A glass encoder disc has to ride on the tail of a motor shaft at up to 4500 rpm, and this part joins them. Take the shaft's end face as zero, rearward positive.

The tail is 8 h5 and free for 4.5 mm, with an M3 thread in its centre. A shim, 6 across and nominally 0.5 thick, lies on the end face and sets the height. The disc is 30 across and 1 thick with a 12.4 bore, and its front face belongs at 3. It is nudged sideways until its track runs true, then bonded. A circuit board starts at 6.5, with a 6.5 mm hole in the middle for a screwdriver. A detector faces the disc from 8.7 outward. The opening round the part in front is 16 across. At assembly it must turn to any angle on the shaft and then lock. 50,000 a year.

Three surfaces place the disc: the bore, the sleeve and the shoulder that the disc is glued to. I face all three the same way, so one chucking on the lathe cuts them and they can't disagree.

The bore is 8 H6 and takes 4.5 mm of the tail. The sleeve is 12 across, which leaves the disc 0.2 all round for centring. The shoulder is at 4, against the disc's rear face, and its flange is 15 across, clear of the detector. A floor 2.5 thick rests on the shim, and an M3 screw through it clamps the hub by friction, so any angle can be set. The screw's head sinks into a 6.2 counterbore, and the hub ends at 5.5, 1 mm short of the board. Aluminium 6061 turns quickly and adds little inertia.

The model, in CadQuery:

```python
"""Encoder hub. Bore, sleeve and the disc's shoulder face one way, so that one chucking cuts them all.

z runs rearward from the motor's mounting face; the shaft's end face, the brief's zero, is at STUB_Z.
"""

import cadquery as cq

SMALL_LEAD_IN = 0.3
STUB_Z = 71.5
SHIM_T = 0.5
HUB_FLOOR_Z = STUB_Z + SHIM_T
HUB_D, HUB_BORE, HUB_Z0, HUB_Z1 = 12, 8.005, 67, 77  # 8 H6: 0.0075 off centre at most
HUB_FLANGE_D, HUB_HOLE, HUB_HEAD_D, HUB_HEAD_Z = 15, 3.4, 6.2, 74.5
DISC_T = 1
DISC_Z = 74.5

c, shoulder = SMALL_LEAD_IN, DISC_Z + DISC_T
hub = (
    cq.Workplane("XZ")
    .polyline([
        (HUB_BORE / 2 + c, HUB_Z0), (HUB_D / 2 - c, HUB_Z0), (HUB_D / 2, HUB_Z0 + c), (HUB_D / 2, shoulder), (HUB_FLANGE_D / 2, shoulder),
        (HUB_FLANGE_D / 2, HUB_Z1), (HUB_HEAD_D / 2, HUB_Z1), (HUB_HEAD_D / 2, HUB_HEAD_Z), (HUB_HOLE / 2, HUB_HEAD_Z),
        (HUB_HOLE / 2, HUB_FLOOR_Z), (HUB_BORE / 2, HUB_FLOOR_Z), (HUB_BORE / 2, HUB_Z0 + c),
    ])
    .close()
    .revolve(360, (0, 0, 0), (0, 1, 0))
)

result = hub
```
